If a router's gantry overruns, a rubber buffer hits a stop at the bed's corner. The stop is a 32 mm square steel lug, too short to meet the whole buffer, and your part extends it.

Datum is the lug's end face, with an M16 thread in its centre, tapped 24 mm deep. The buffer is 50 mm in diameter and comes in sideways. Its axis is level with the thread's and 14.5 mm out from the face, so it reaches 39.5 mm out. The estimated blow is 14 kN. A guide block passes 19 mm above the thread's axis. The part must unscrew for replacement after a crash. Workshop dust and damp; 240 a year.

The buffer reaches 39.5 mm out, so a 50 mm head catches it with 10 mm to spare. A head of 32 mm diameter matches the lug, so the buffer meets both at one depth, and it stays 3 mm below the guide block.

The M16 stud must not take the blow in plain bending. The head's broad shoulder seats on the lug, and the blow tries to tip it about its edge. With 14 kN about 20 mm out and 16 mm from axis to edge, the stud pulls with 17.5 kN. Over the 13 mm undercut that is about 130 MPa, with up to 105 MPa of shear. Together they equal about 225 MPa, below the 305 MPa at which C45 yields.

The pin is turned from bar at both ends. The stud is 20 mm long, and the 3 mm undercut lets the shoulder seat fully. Two 5.5 mm holes in the end face, 20 mm apart, take a pin spanner, and zinc plating keeps rust away.

The model, in FreeCAD:

```python
"""Stop pin."""

import math
import FreeCAD as App
import Part
from FreeCAD import Vector


def circle(diameter, count, start=0):
    turns = [math.radians(start + 360 * k / count) for k in range(count)]
    return [(diameter / 2 * math.cos(a), diameter / 2 * math.sin(a)) for a in turns]


CLEAR = {5: 5.5, 6: 6.6, 8: 9, 10: 11, 16: 17.5}  # ISO 273, medium
LEAD_IN = 0.5
STOP_STUD = (16, 20)
STOP_HEAD = (32, 50)


def holes(points, z, d, depth):
    """Holes down from the height z."""
    return [Part.makeCylinder(d / 2, depth, Vector(x, y, z - depth)) for x, y in points]


def stepped(start, steps):
    """The (radius, z) outline of a shaft from its steps (diameter, z of the step's end); every outer corner has a lead-in."""
    radii, ends, points = [0, *(d / 2 for d, _ in steps), 0], [start, *(z for _, z in steps)], []
    for below, above, z in zip(radii, radii[1:], ends):
        if above > below:
            points += [(below, z), (above - LEAD_IN, z), (above, z + LEAD_IN)]
        else:
            points += [(below, z - LEAD_IN), (below - LEAD_IN, z), (above, z)]
    return points


def turned(points):
    wire = Part.makePolygon([Vector(r, 0, z) for r, z in [*points, points[0]]])
    return Part.Face(wire).revolve(Vector(0, 0, 0), Vector(0, 0, 1), 360)


def neck(d, low, high):
    """Brings a shaft down to that diameter between two heights."""
    return turned([(d / 2, low), (d, low), (d, high), (d / 2, high)])


STOP_PROFILE = stepped(-STOP_STUD[1], [(STOP_STUD[0], 0), STOP_HEAD])
STOP_RELIEF = (13, 3)  # DIN 76 thread undercut

pin = turned(STOP_PROFILE)
pin = pin.cut(neck(STOP_RELIEF[0], -STOP_RELIEF[1], 0))
pin = pin.cut(holes(circle(20, 2), STOP_HEAD[1], CLEAR[5], 6))  # for a pin spanner

result = pin.removeSplitter()
Part.show(result)
```
